We need an end stop for a spring-hard steel wire, 0.25 mm thick, that holds a cocked striker for up to twenty years at 41 N a leg. Two go in each link, so 40,000 a year.

The wire ends in a cold-formed button head, 0.4 mm across and 0.2 mm high. The stop is threaded on over this head and must then hold behind it. Its foot, the datum, stands on a flat face with a 0.8 mm hole for the wire: ceramic at one leg, brass at the other.

Both stops are soldered. One is soldered to the brass face; the other takes a 0.25 mm resistance wire laid along the top 3 mm of its side and running on beyond it. The legs stand 4.25 mm apart, and the ceramic's flange, 5.5 mm across, is centred on one leg, so the stop may be up to 3 mm across.

The head must pass first and be trapped afterwards, so the stop is a short sleeve that is closed on the wire. It is cut from brass capillary tube, 2 mm outside with a 0.6 mm bore, which lets the 0.4 mm head through. Closed down to 0.25 mm it measures about 1.92 mm outside. Brass closes easily and takes the solder.

The head then bears on the sleeve's top, and nothing hangs on friction. The pressure there is high: 41 N on the 0.077 mm² ring under the head is 535 MPa, confined by the brass round it. A long pull test must show that the head does not sink in.

At the foot, the sleeve overlaps the 0.8 mm hole with 2.4 mm² of brass, or 17 MPa. The length is 4 mm, which gives the resistance wire its 3 mm of solder and keeps the joint 1 mm above the foot.

CAD program (CadQuery, mm):

```python
"""Ferrule. Brass sleeve, as closed on the wire."""

from math import sqrt
import cadquery as cq

HOLD_D = 0.25
FERRULE_D, FERRULE_BORE, FERRULE_L = 2, 0.6, 4  # the tube passes over the head, and is closed under it
CRIMPED_D = sqrt(FERRULE_D**2 - FERRULE_BORE**2 + HOLD_D**2)
outer_d = CRIMPED_D
bore = HOLD_D
length = FERRULE_L

result = cq.Workplane("XY").circle(outer_d / 2).circle(bore / 2).extrude(length)
```
